- End stop for the steering of a driverless forklift: an arm that turns with the drive unit must meet it at 95° from straight. One post for each direction.
- Datum: the underside of a fixed 25 mm plate, and the steering axis.
- The arm is 30 mm wide, reaches out to a radius of 145 and passes 34 to 42 mm below the plate.
- A gear turns directly under the arm, its top 42 mm below the plate, out to a radius of 147.
- A bearing fills the space out to a radius of 125, between plate and arm.
- Post centre at a radius of 139; its angle can be set to suit.
- The steering can push with 500 N·m. The post is fitted before the plate goes onto the bearing; after that, access is from above the plate only.
- 300 a year.

At a radius of 139 mm the push is 500 / 0.139 = 3.6 kN. It acts about 37 mm below the plate, so the post must resist 135 N·m at its root.

The bearing sets the thickness: a 25 mm round leaves 1.5 mm to it. The length of 41 mm covers almost the full height of the arm and stops 1 mm above the gear.

Access from above points to a thread in the post's top end, M12 and 24 mm deep, for a screw through the plate. The threaded section bears 135,000 / 1,450 mm³ = 93 MPa, well within S355. The 25 mm face sits against the plate and keeps the post square under the screw's preload.

That joint is the weakest point. Round a 13.5 mm clearance hole in the plate the face has an area of 348 mm² and a section modulus of 1,400 mm³, so it takes 135,000 × 348 / 1,400 = 34 kN to keep it shut. A screw of class 8.8, tightened to 85 N·m, gives about 40 kN; a softer or looser one will not do. The post is round, so vee jaws must hold it while the screw is tightened.

It is sawn from round bar, faced square at the top end, tapped and blackened.

CAD program (build123d, mm):

```python
"""Stop post, upright about z: its lower end is at z = 0, and its tapped top end, at z = 41, bears on the plate's underside."""

from build123d import *

UP = (0, 0, 1)
DOWN = (0, 0, -1)
ON_BASE = (Align.CENTER, Align.CENTER, Align.MIN)
PITCH = {3: 0.5, 4: 0.7, 5: 0.8, 6: 1, 8: 1.25, 10: 1.5, 12: 1.75, 16: 2}
GEAR_W = 25
RING_Z = 295
SLEW_H = 35
STOP_RING_T = 8
STOP_POST_D = 25
SLEW_Z, SLEW_RECESS = RING_Z + GEAR_W + STOP_RING_T, 3
DRIVE_PLATE_Z = SLEW_Z + SLEW_H + 2 - SLEW_RECESS


def rounds(points, along, d, length, mode=Mode.ADD):
    with Locations(*[Plane(p, z_dir=along) for p in points]):
        Cylinder(d / 2, length, align=ON_BASE, mode=mode)


def disc(d, z0, z1, mode=Mode.ADD):
    rounds([(0, 0, z0)], UP, d, z1 - z0, mode)


def drilled(points, along, d, depth):
    rounds(points, along, d, depth, Mode.SUBTRACT)


def tapped(points, along, d, depth):
    """Blind threads, with the tap drill three pitches deeper."""
    drilled(points, along, round(d - PITCH[d], 1), depth + 3 * PITCH[d])
    drilled(points, along, d, depth)


STOP_POST_L = DRIVE_PLATE_Z - RING_Z - GEAR_W - 1

with BuildPart() as part:
    disc(STOP_POST_D, 0, STOP_POST_L)
    tapped([(0, 0, STOP_POST_L)], DOWN, 12, 24)

result = part.part
```
